The user lifts this lid on top of a robot vacuum to take out the dust bin. Positions are from the robot's centre, y forward; depths are from its top face.

- Seat: a recess of radius 83.5, cut straight at y −73, 2.7 deep.
- Hinge: axis at y −77, depth 3.3. Open slots 3.2 wide carry it at x ±33.3 to ±34.9; spring clips hold it at x ±36.5 to ±41.5. Slots and clips stand in a pocket 10 deep, x ±43, y −81.9 to −70, open to the seat.
- Behind the hinge, a pocket 13 deep, x ±30.5, y −86.9 to −75.6, can stop the lid, which should open just past upright. Its front wall begins at depth 10, at the floor of the hinge's pocket.
- Catch: a 10 x 3 magnet at (0, 71), its face at depth 6.2, in a 13.6 mm hole. You carry its partner.
- Bin: flat top at depth 3.0, x ±52, y −64 to 61. The closed lid holds it down against 6 N.
- A finger notch, 26 wide, runs under the front edge.

It is the most visible surface. 100,000 a year.

Appearance and a light snap-in hinge point to ABS from a polished mould. The plate is 2.5 mm thick with a radius of 83, so it has a 0.5 mm gap in its seat and lies 0.2 mm below the top face.

Two 3 mm trunnions, moulded on and reaching x ±42, press into the slots past the clips. As the lid rises, its rear corners swing backward; I strike the rear half from a centre 0.7 mm further ahead, so that they clear the seat, and chamfer the straight rear edge, which gives it more room past the slots and clips. A tail, 9 mm long, swings down into the pocket and stops on its front wall at 98°.

The bin is pressed by three pads 0.3 mm high. One lies near the magnet and two near the hinge, so the 6 N hardly bends the plate. A cup under the front edge holds the magnet 0.5 mm from its partner. The cup's bore is 0.1 mm wider than the magnet and opens toward the partner's pull, so the magnet is glued in.

CAD program (build123d, mm):

```python
"""Lid. Z = 0 is the robot's top face and +z points down, so z is the depth; +y is forward."""

import math
from build123d import *

CUT = Mode.SUBTRACT
WALL = 2
THIN = 1.5
DRAFT = 0.6
LID_R = 83
LID_REAR_Y = -72.5
LID_Z = 0.2
LID_T = 2.5
LID_RELIEF = 0.7  # the lid's rear corners swing back as it rises, so its rear half is struck from a centre this far ahead
HINGE_Y, HINGE_Z, HINGE_XS, HINGE_REACH, HINGE_D, HINGE_END_X = -77, 3.3, (23, 33), 3.4, 3, 42
TAIL_X = 30
TAIL_L = 9
MAGNET_Y = 71
MAGNET_D = 10
MAGNET_T = 3
BIN = (-52.3, 52.3, -64, 61)
BIN_RIM_Z = 4.5


def both(outline):
    """An outline and its mirror image on the other side of the robot."""
    return outline + outline.mirror(Plane.YZ)


def disc(d, *places):
    with BuildSketch() as sketch:
        with Locations(*places or [(0, 0)]):
            Circle(d / 2)
    return sketch.sketch


def slab(x0, x1, y0, y1, r=0, grow=0):
    with BuildSketch() as sketch:
        with Locations(((x0 + x1) / 2, (y0 + y1) / 2)):
            Rectangle(x1 - x0 + 2 * grow, y1 - y0 + 2 * grow)
        if r and r + grow > 0:
            fillet(sketch.vertices(), r + grow)
    return sketch.sketch


def tile(size, at=(0, 0), r=0, grow=0):
    return slab(at[0] - size[0] / 2, at[0] + size[0] / 2, at[1] - size[1] / 2, at[1] + size[1] / 2, r, grow)


def prism(outline, z0, z1, lean=DRAFT, edge=0, behind=0):
    """The outline at z0, narrowing by its draft toward z1; edge rounds the far end, behind runs on past z0."""
    way = math.copysign(1, z1 - z0)
    solids = []
    for face in outline.faces():
        solid = Solid.extrude(Pos(0, 0, z0 - way * behind) * face, (0, 0, z1 - z0 + way * behind))
        if lean:
            walls = [f for f in solid.faces() if abs(f.normal_at().Z) < 0.5]
            solid = solid.draft(walls, Plane((0, 0, z0), z_dir=(0, 0, way)), lean)
        if edge > 0:
            solid = solid.fillet(edge, solid.faces().sort_by(Axis.Z)[-1 if way > 0 else 0].outer_wire().edges())
        solids.append(solid)
    return Part(solids)


def pad(outline, z0, z1, lean=DRAFT, **more):
    add(prism(outline, z0, z1, lean, **more).solids())


def cores(d, places, z0, z1, lead_in=0, lean=0):
    """The pins that core round holes from z0 to z1, with a lead-in at z0; lean narrows them toward z1."""
    mouth = [(d / 2 + min(lead_in, 0.4), z0), (d / 2, z0 + math.copysign(lead_in, z1 - z0))] if lead_in else [(d / 2, z0)]
    tip = (d / 2 - abs(z1 - z0) * math.tan(math.radians(lean)), z1)
    pin = Solid.revolve(Face(Wire.make_polygon([(r, 0, z) for r, z in [(0, z0), *mouth, tip, (0, z1)]])), 360, Axis.Z)
    return [Pos(*at) * pin for at in places]


def holes(d, places, z0, z1, lead_in=0, lean=0):
    add(cores(d, places, z0, z1, lead_in, lean), mode=CUT)


def rod(d, start, end):
    way = Vector(end) - Vector(start)
    return Solid.make_cylinder(d / 2, way.length, Plane(start, z_dir=way))


def both_sides(*solids):
    return [*solids, *(solid.mirror(Plane.YZ) for solid in solids)]


LID_SEAT_Z = LID_Z + LID_T
FAR = 160  # beyond the body in every direction


def lid_outline(grow=0):
    return disc(2 * (LID_R + grow)) & slab(-FAR, FAR, LID_REAR_Y - grow, FAR)


with BuildPart() as lid:
    pad(lid_outline() & disc(2 * LID_R, (0, LID_RELIEF)), LID_SEAT_Z, LID_Z, 0)
    chamfer(lid.edges().filter_by(Axis.X).sort_by(Axis.Z)[-1], LID_T - 0.3)  # gives the rear edge more room past the hinge's slots and clips as it rises
    pad(slab(-HINGE_XS[1], HINGE_XS[1], HINGE_Y - HINGE_REACH, LID_REAR_Y + WALL) + slab(-TAIL_X, TAIL_X, HINGE_Y - TAIL_L, HINGE_Y), HINGE_Z, LID_Z, 0)
    # Three pads press the bin on its gaskets; they lie next to the magnet and the hinges, so that the lid hardly bends
    pad(tile((16, WALL), (0, BIN[3] - 1.2)) + both(tile((12, WALL), (HINGE_XS[1], BIN[2] + 1.2))), LID_SEAT_Z, BIN_RIM_Z - THIN, 0)
    add(both_sides(rod(HINGE_D, (HINGE_XS[0], HINGE_Y, HINGE_Z), (HINGE_END_X, HINGE_Y, HINGE_Z))))  # trunnions
    pad(disc(MAGNET_D + 2.8, (0, MAGNET_Y)), LID_SEAT_Z, LID_SEAT_Z + MAGNET_T, 0)
    holes(MAGNET_D + 0.1, [(0, MAGNET_Y)], LID_SEAT_Z + MAGNET_T, LID_SEAT_Z)

result = lid.part
```
